- Carries the swivelling stem of a robotic mower's single tail caster, under a plastic tub.
- Datum: stem axis, and the tub's underside as z = 0, up positive.
- Tub: a pocket of 50 x 30 mm with 8 mm corners, open below and 48 mm deep. Four pilot holes for 4 mm screws at (±34, ±11).
- Stem: 9.96 mm, turning endlessly and dropping 10 mm when the tail is lifted. It runs in two flanged plastic bushes, 10 x 12 x 7 with an 18 x 1 flange.
- At rest the thrust washer presses up at z = -9. The stem's clip then sits at z = 39, and must land on the upper bush after the drop.
- Load: 40 N upward standing; 100 N sideways at the wheel's axle, z = -72, when the caster jams.
- Mud, spray and fertiliser. 30,000 a year.

Washer and clip fix the barrel: 36 mm long, from z = -8 to 28, with a bush flange on each end. The bush centres are then 30 mm apart. A jammed caster loads the lower one with 100 × 97 / 30 = 323 N, or 5.4 MPa over 10 × 6 mm.

Zinc die casting gives a stiff barrel with only 2.75 mm of wall at its top, and the bore stays round when the bushes are pressed in. The hole is cored undersize, then drilled and reamed to 12 mm right through in one pass, so both bushes line up. Powder coating protects the outside.

A 3 mm flange, 84 × 40 mm, spreads the load to four screws. Above it a 6 mm high collar enters the pocket with a few tenths of play. It locates the housing and takes side loads, so the screws needn't. Four ribs brace the barrel up to 16 mm above the tub's underside.

CAD program (CadQuery, mm):

```python
"""Caster housing. Here z is measured from the ground, so the tub's underside, z = 0 in the brief, lies at z = 112."""

import math
import cadquery as cq

WALL = 3
DRAFT = 1
LEAD_IN = 0.4
CLEAR = 4.5
REAR_FLOOR = 112
STEM_D = 10
HOUSING_Z = 104
HOUSING_L = 36
CASTER_SCREW = (34, 11)
POCKET_SIZE = (50, 30)
HOUSING_BORE = STEM_D + 2


def lean(height, draft=DRAFT):
    return abs(height) * math.tan(math.radians(draft))


def oblong(size, radius, inset, z):
    """A rounded rectangle at height z, moved in by inset."""
    x, y = size[0] / 2 - inset, size[1] / 2 - inset
    corners = [cq.Vector(a * x, b * y, z) for a, b in ((1, -1), (1, 1), (-1, 1), (-1, -1))]
    wire = cq.Wire.makePolygon(corners, close=True)
    return wire.fillet2D(radius - inset, wire.Vertices())


def drafted(size, radius, *levels):
    """A solid with that outline through the levels (z, inset)."""
    wires = [oblong(size, radius, inset, z) for z, inset in levels]
    return cq.Workplane(obj=cq.Solid.makeLoft(wires, True))


under, top = REAR_FLOOR - WALL, HOUSING_Z + HOUSING_L
root, tip = under + 1, top - 12

plate = (
    cq.Workplane(origin=(0, 0, under))
    .box(2 * CASTER_SCREW[0] + 16, 2 * CASTER_SCREW[1] + 18, WALL, centered=(True, True, False))
    .edges("|Z")
    .fillet(7)
    .faces(">Z")
    .workplane(origin=(0, 0, 0))
    .rarray(2 * CASTER_SCREW[0], 2 * CASTER_SCREW[1], 2, 2)
    .hole(CLEAR)
)

# enters the tub's pocket
collar = drafted(POCKET_SIZE, 8, (root, 0.15), (REAR_FLOOR + 6, 0.5)).cut(
    drafted(POCKET_SIZE, 8, (root, 2.6), (REAR_FLOOR + 6, 2.4))
)

upper_r, lower_r = (STEM_D + 7.5) / 2, (STEM_D + 8.4) / 2
barrel = (
    cq.Workplane("XZ")
    .polyline(
        [
            (0, HOUSING_Z),
            (lower_r, HOUSING_Z),
            (lower_r + lean(root - HOUSING_Z), root),
            (upper_r + lean(top - root), root),
            (upper_r, top),
            (0, top),
        ]
    )
    .close()
    .revolve(360, (0, 0, 0), (0, 1, 0))
)

# A drafted rib
rib_start, rib_end, thick = 8, POCKET_SIZE[1] / 2 - 1.6, 2.4
inset = lean(tip - root, 0.7)
rib = (
    cq.Workplane(origin=((rib_start + rib_end) / 2, 0, root))
    .rect(rib_end - rib_start, thick)
    .workplane(offset=tip - root)
    .rect(rib_end - rib_start - 2 * inset, thick - 2 * inset)
    .loft(ruled=True)
)

housing = plate.union(collar).union(barrel)
for k in range(4):
    housing = housing.union(rib.rotate((0, 0, 0), (0, 0, 1), 90 * k))

# the seat of the bushes, with the lead-in at both ends
result = (
    housing.faces(">Z")
    .workplane(origin=(0, 0, 0))
    .hole(HOUSING_BORE)
    .faces("<Z or >Z")
    .edges(cq.selectors.RadiusNthSelector(0))
    .chamfer(LEAD_IN)
)
```
